- Closes the long side of a crawler's suction space, from the frame down to the pool floor, so that water enters past the rollers instead.
- Datum: crawler's centre on the floor, x along travel, z up.
- It is clamped between a side plate, whose lower edge is at z = 13, and a sheet-metal leg that reaches up to z = 36.
- Four screws at x = ±75 and ±165, z = 27.5 pass through steel spacers, 8 mm across and 2.5 mm long, which set the clamped gap.
- Other seals take over at x = ±189.1.
- The floor has weld beads up to 1 mm high, and the crawler also turns on the spot.
- Demineralised water and radiation.
- 24 a year.

A strip that seals close to the floor yet survives a knock should be rubber. EPDM stands water well. It is cut from 3 mm sheet by laser, because 24 a year don't pay for a die.

The spacers hold the gap at 2.5 mm, so the sheet is squeezed by 0.5 mm along the clamped band and seals there without being crushed. The holes are 7.7 mm, slightly under the 8 mm spacers, so these stay put during assembly.

The strip is 378 mm long and fills the span between the neighbouring seals. It runs from z = 38, just above the metal leg, to z = 1.5. That clears a 1 mm bead. The lowest 11.5 mm hang free below the plate and can bend if something higher passes.

The model, in CadQuery:

```python
"""Side skirt, drawn flat: x runs along the crawler, y points up from the screws' line (the crawler's z = 27.5), and z runs through the sheet."""

import cadquery as cq

HOOD_X = 189
HOOD_SCREW_Z, HOOD_SCREW_XS = 27.5, (-165, -75, 75, 165)
SKIRT_T = 3
SKIRT_TOP = 38
SIDE_GAP = 1.5
SKIRT_HOLE = 7.7
length = 2 * HOOD_X
gap = SIDE_GAP
top = SKIRT_TOP
holes = HOOD_SCREW_XS
holes_z = HOOD_SCREW_Z

strip = (
    cq.Workplane("XY")
    .center(0, (top + gap) / 2 - holes_z)
    .rect(length, top - gap)
    .extrude(SKIRT_T)
    .edges("|Z")
    .fillet(1)
)
screw_holes = (
    cq.Workplane("XY")
    .pushPoints([(x, 0) for x in holes])
    .circle(SKIRT_HOLE / 2)
    .extrude(SKIRT_T)
)

result = strip.cut(screw_holes)
```
